Plastic covers wrap round a robot's base and meet in a seam on each flank. A bracket behind the seam ties both sides of it to a horizontal plate. It is used in four places, hanging under one plate and standing on another; 12,000 a year.

Datum: the plate's face, midway between its two holes.

- Plate: two 4.5 mm holes, 32 mm apart along the seam wall.
- Cover: its inner face stands upright, 23.5 mm outward of the hole line. It has two holes of about 4.8 mm, 32 mm apart, 18 mm from the plate's face, one on each side of the seam. Where the bracket stands on its plate, the 6 mm of this face next to the plate lean inward, by 3 mm at the plate.
- Screws enter through the plate and through the cover from outside; nothing can be held behind them.
- More than 20 mm from the plate, stay at least 12 mm outward of the hole line: a wheel turns there.
- Load: hands pulling at the cover, up to 100 N.

Two faces at a right angle, each with two blind-side screws: that is a short angle with threads in it. I make it from 4 mm S235, because 4 mm gives an M4 screw more than five turns and saves separate nuts. Strength follows: 100 N on a 16 mm lever over a 48 x 4 section is 13 MPa.

The upright leg's outer face stands 23.2 mm from the hole line, which leaves 0.3 mm to the cover at the seam. Where the cover leans in beside the plate, the bend's outer radius of 9 mm clears it by 0.6 mm at the seam and by 0.3 mm at the bracket's ends, so the bend must not be tighter. The leg ends 25 mm from the plate, 7 mm past its holes, and its inner face keeps 19 mm outward of the hole line, clear of the wheel.

The part is symmetrical about the seam, so one piece serves left and right, hanging or standing. It is laser-cut, bent once, tapped, tumbled and zinc-plated.

The part in build123d (millimetres):

```python
"""Cover bracket, drawn as it hangs: the plate's face is z = 197, the line of the plate's holes y = 216, the seam x = 0, and +y points outward. On the other plate it stands upside down."""

from build123d import *

BODY = (246, 274, 108, 900, 4000, 0.7)
WALL = 3
GAP = 0.3  # between the cover and the bracket
MIDDLE_Z = 197
COVER_INSET = 3.5
COVER_SCREW_Y = 16
COVER_SCREW_Z = 179
COVER_BRACKET_X = 216
FOOT_T = 4
COVER_LEG = BODY[0] - COVER_INSET - WALL - GAP - FOOT_T / 2
COVER_FOLD = ([(COVER_BRACKET_X - 8, MIDDLE_Z - FOOT_T / 2), (COVER_LEG, MIDDLE_Z - FOOT_T / 2), (COVER_LEG, COVER_SCREW_Z - 7)], FOOT_T, 5)


def across(points, half=300, rounds=()):
    """A (y, z) outline extruded to both sides along x; rounds: (corner, radius)."""
    with BuildPart() as prism:
        with BuildSketch(Plane.YZ) as side:
            Polygon(*points, align=None)
            for k, radius in rounds:
                fillet(side.vertices().sort_by_distance((*points[k], 0))[0], radius)
        extrude(amount=half, both=True)
    return prism.part


def facing(y, x=0.0, z=0.0):
    """An upright plane that looks toward -y."""
    return Plane((x, y, z), (1, 0, 0), (0, -1, 0))


def circles(*groups):
    """A sketch of round holes from (diameter, places) pairs."""
    with BuildSketch() as holes:
        for d, spots in groups:
            with Locations(*spots):
                Circle(d / 2)
    return holes.sketch


def folded(fold, half):
    """A strip of sheet bent along x, from its centre line."""
    line, t, r = [Vector(p) for p in fold[0]], fold[1], fold[2]
    ways = [(b - a).normalized() for a, b in zip(line, line[1:])]
    pairs = list(zip([ways[0], *ways], [*ways, ways[-1]]))
    mitres = [(a + b).rotate(Axis.Z, 90) * (t / 2 / (1 + a.dot(b))) for a, b in pairs]
    points = [p + m for p, m in zip(line, mitres)] + [p - m for p, m in zip(line, mitres)][::-1]
    rounds = []
    for k, (a, b) in list(enumerate(pairs))[1:-1]:
        left = a.cross(b).Z > 0
        rounds += [(k, r if left else r + t), (len(points) - 1 - k, r + t if left else r)]
    return across([(p.X, p.Y) for p in points], half, rounds)


with BuildPart() as bracket:
    add(folded(COVER_FOLD, COVER_SCREW_Y + 8))
    with BuildSketch(Plane.XY.offset(MIDDLE_Z - FOOT_T)):
        add(circles((4, [(s * COVER_SCREW_Y, COVER_BRACKET_X) for s in (-1, 1)])))
    with BuildSketch(facing(COVER_LEG + FOOT_T / 2)):
        add(circles((4, [(s * COVER_SCREW_Y, COVER_SCREW_Z) for s in (-1, 1)])))
    extrude(amount=FOOT_T, mode=Mode.SUBTRACT)

result = bracket.part
```
